Inside a sealed robot body, a fan must cool a motor and its gearbox. Design the channel that keeps its air, about 50 m³/h, close to them.

Datum: the motor's axis at its front flange; u across, v up, z rearward. The motor is 100 mm square and ends at z = 236. Its top is a 66 mm wide flat at v = 50, with M5 threads at u = ±20, z = 215. Two sockets stand on it within u = ±33, up to z = 188; at their foot they stay within ±31.5. The gearbox has a 118 mm round flange from z = -107 to -99, against a plate at z = -106. Behind the flange it is 95 mm round, and from z = -22 to the motor 100 mm square.

The fan's plate sits at z = 256. Warm air leaves upward into a duct, open from u = -32 to 48 and back to z = -41. From there a lip on the duct runs on at v = 52, back to z = -18.

Motor, gearbox and channel go in together through an opening 127 mm wide, from v = -61 to 93, its corners cut by 22 mm. Rods later pass at (±61.5, -59). 180 a year.

The channel has to slide over the motor from behind, past its sockets, and still fit through the wall's opening. I make it a thin tube, 121 mm wide, from v = -58 to 51. That leaves about 3 mm in the opening. The lower corners have a 34 mm radius, because square ones would hit the rods and the opening's cut corners.

A 64 mm slot in the top runs from the front to z = 190 and lets the sockets' feet through. The motor's flat top and the gearbox's square end close it from below. From z = -41 to -22 it lies open over the round gearbox; there the duct's lip covers it, 1 mm above, so only a little air escapes. In front of z = -41 the slot widens to u = 47, and the warm air rises into the duct. The gearbox's flange needs the slot too, and a 40 × 7 mm notch underneath.

The front stops 1.5 mm short of the plate. Two 5.5 mm holes take the screws.

It carries only air and the fan, so 1 mm sheet of 304 will do: one laser-cut blank, its corners rolled, with a short welded seam behind the slot.

The model, in CadQuery:

```python
"""Air shroud. Lies on the motor's top, and leads the fan's air along motor and gearbox; it leaves by the slot, into the duct. The seam is welded."""

import cadquery as cq

SEAT_T = 12
SEAT_X = 42
MOTOR_X = 160
MOTOR_SQUARE = 100
SHROUD_W, SHROUD_BOTTOM, SHROUD_T, SHROUD_RADII, SHROUD_END = 121, -58, 1, (11, 34), 256    # radii: above, below
SHROUD_GAP, SHROUD_NOTCH = 1.5, (40, 7)      # to the seat plate; notch below for the gearbox's flange: width, length
SHROUD_SLOT = (64, 190)
SHROUD_SCREWS = [(-20, 215), (20, 215)]
DUCT_SIDES = (-34, 50)
DUCT_X = 120
DUCT_T = 1.5
CLEAR = {4: 4.5, 5: 5.5, 6: 6.6, 8: 9}
SEAT_BACK_X = SEAT_X + SEAT_T
SHROUD_TOP, SHROUD_START = MOTOR_SQUARE / 2 + SHROUD_T, SEAT_BACK_X + SHROUD_GAP - MOTOR_X
SHROUD_MOUTH = (DUCT_SIDES[1] - 2 * DUCT_T, DUCT_X - DUCT_T - MOTOR_X)    # under the duct the slot is wider: to this side, and so far back


def shroud_block(inset=0):
    above, below = SHROUD_RADII
    return (
        cq.Workplane("XY", origin=(0, (SHROUD_TOP + SHROUD_BOTTOM) / 2, SHROUD_START))
        .rect(SHROUD_W - 2 * inset, SHROUD_TOP - SHROUD_BOTTOM - 2 * inset)
        .extrude(SHROUD_END - SHROUD_START)
        .edges("|Z and >Y").fillet(above - inset)
        .edges("|Z and <Y").fillet(below - inset)
    )


(width, slot_end), (mouth_side, mouth_end), (notch, notch_l) = SHROUD_SLOT, SHROUD_MOUTH, SHROUD_NOTCH
above_start = cq.Workplane("XY", origin=(0, SHROUD_TOP, SHROUD_START))
below_start = cq.Workplane("XY", origin=(0, SHROUD_BOTTOM, SHROUD_START))
screw_holes = (
    cq.Workplane("XZ", origin=(0, SHROUD_TOP, 0))
    .pushPoints(SHROUD_SCREWS)
    .circle(CLEAR[5] / 2)
    .extrude(2 * SHROUD_T)
)

shroud = (
    shroud_block()
    .cut(shroud_block(SHROUD_T))
    .cut(above_start.box(width, 4 * SHROUD_T, slot_end - SHROUD_START, centered=(True, True, False)))
    .cut(above_start.box(mouth_side, 4 * SHROUD_T, mouth_end - SHROUD_START, centered=(False, True, False)))
    .cut(below_start.box(notch, 4 * SHROUD_T, notch_l, centered=(True, True, False)))
    .cut(screw_holes)
)

result = shroud
```
